This part holds a drive motor inside a welded aluminium hull, in line with the wheel axle it turns. Positions are from the motor's axis, x toward the nearer end of the hull.
- Motor: 1.65 kg, 185 mm long, 22 N m at peak; centring pilot 32 mm across and 3 long; four M5 threads on a 40 mm circle, at 45 degrees.
- A coupling of 36 mm diameter turns on the far side, starting 7 mm from the motor's face.
- The hull's floor is 50 mm below the axis. It is flat up to x −15, then curves up with an inside radius of 61.
- Two 14 mm struts from the hull's side wall end at x ±27, 42 above the axis, to steady it.
- The motor must line up with the axle once the hull has been welded.
- 40 a year.

The coupling leaves 7 mm, so the plate is 5 mm 5052, weldable to the hull, with 2 mm of air. The screws sit on a 40 mm circle, and their heads would reach in under the 36 mm coupling. They are countersunk flush for that reason. At 22 N m each takes 22 / (4 × 0.02) = 275 N across it.

The foot stands on the flat floor from x −76 to −18. From there the edge slopes up to clear the hull's curved end. The top is wide enough to take both struts, which stop the motor's weight from rocking the plate on its foot weld.

The outline is lasered. The 32.05 mm pilot hole is bored to size after welding, in line with the axle's seat, because the weld would otherwise shift it. The four screw holes are drilled and countersunk in the same setting: countersunk heads centre themselves, and the pilot has only 0.05 mm of play, so holes that the weld had shifted would keep the heads from seating.

The model, in build123d:

```python
"""Motor plate."""

import math
from functools import cache
from build123d import *

UP = (0, 0, 1)
AHEAD = (1, 0, 0)
UNDER = (Align.CENTER, Align.CENTER, Align.MAX)
ADD, CUT = Mode.ADD, Mode.SUBTRACT
CLEAR = {2: 2.4, 2.5: 2.9, 3: 3.4, 4: 4.5, 5: 5.5, 6: 6.6, 8: 9, 10: 11, 12: 13.5}  # ISO 273 medium holes
SUNK_HEAD = 2.24  # ISO 10642 head over thread diameter


def at(x=0, y=0, z=0, way=UP):
    """A place whose z axis points along way: out of the work, as a screw's head does."""
    return Location(Plane((x, y, z), x_dir=UP if abs(way[0]) == 1 else AHEAD, z_dir=way))


def polar(r, angle):
    return r * math.cos(math.radians(angle)), r * math.sin(math.radians(angle))


def circle_of(r, n, z=0, first=0, way=UP):
    return [at(*polar(r, first + k * 360 / n), z, way) for k in range(n)]


MOTORS = {
    "drive": {"body": [(52, 72), (50, 75), (45, 38)], "pilot": (32, 3), "shaft": (15, 24, 0), "screws": (40, 5, 4)},
    "joint": {"body": [(32, 36), (30, 68), (28, 32)], "pilot": (16, 2), "shaft": (6, 20, 0), "screws": (26, 3, 4)},
    "roll": {"body": [(26, 40), (25, 45), (22, 10)], "pilot": (13, 2), "shaft": (6, 20, 2.5), "screws": (20, 3, 2)},
    "small": {"body": [(22, 28), (21, 30), (19, 8)], "pilot": (12, 1), "shaft": (4, 19, 1.5), "screws": (18, 2, 2)},
    "head": {"body": [(22, 22), (16, 26), (15, 8)], "pilot": (12, 1), "shaft": (4, 19, 1.5), "screws": (18, 2, 2)},
}


def motor_screws(kind, z=0):
    circle, _, count = MOTORS[kind]["screws"]
    return circle_of(circle / 2, count, z, 45 if count == 4 else 0)


HULL_LOW = 54
BELLY_T = 3
FLOOR = HULL_LOW + BELLY_T
TYRE_R = 107
MOTOR_PLATE_T = 5
MOTOR_PILOT = MOTORS["drive"]["pilot"][0] + 0.05


def outline(*corners):
    """A face through (x, y) corners; a third number rounds that corner."""
    points = [c[:2] for c in corners]
    if sum(a[0] * b[1] - a[1] * b[0] for a, b in zip(points, points[1:] + points[:1])) < 0:
        points.reverse()
    face = Face(Wire.make_polygon([(*p, 0) for p in points]))
    for x, y, r in (c for c in corners if len(c) == 3):
        face = face.fillet_2d(r, [face.vertices().sort_by_distance((x, y, 0))[0]])
    return face


def prism(corners, z0, z1, mode=ADD, plane=Plane.XY):
    """Extrudes an outline from z0 to z1 along the plane's normal."""
    extrude(plane.offset(z0) * outline(*corners), z1 - z0, dir=plane.z_dir, mode=mode)


def drill(places, d, depth):
    with Locations(*places):
        Cylinder(d / 2, depth, align=UNDER, mode=CUT)


def countersink(places, m, depth):
    drill(places, CLEAR[m], depth)
    with Locations(*places):
        Cone(m / 2, SUNK_HEAD * m / 2, (SUNK_HEAD - 1) * m / 2, align=UNDER, mode=CUT)


@cache
def make_motor_plate():  # in the motor's frame, y downward; its pilot and screw holes are made after welding, in one setting, in line with the axle's seat
    floor = TYRE_R - FLOOR
    with BuildPart() as plate:
        prism([(-76, floor), (-18, floor), (38, 14, 12), (38, -53, 10), (-36, -53, 10)], 0, MOTOR_PLATE_T)
        drill([at(z=MOTOR_PLATE_T)], MOTOR_PILOT, MOTOR_PLATE_T)
        countersink(motor_screws("drive", MOTOR_PLATE_T), 5, MOTOR_PLATE_T)
    return plate.part


result = make_motor_plate()
```
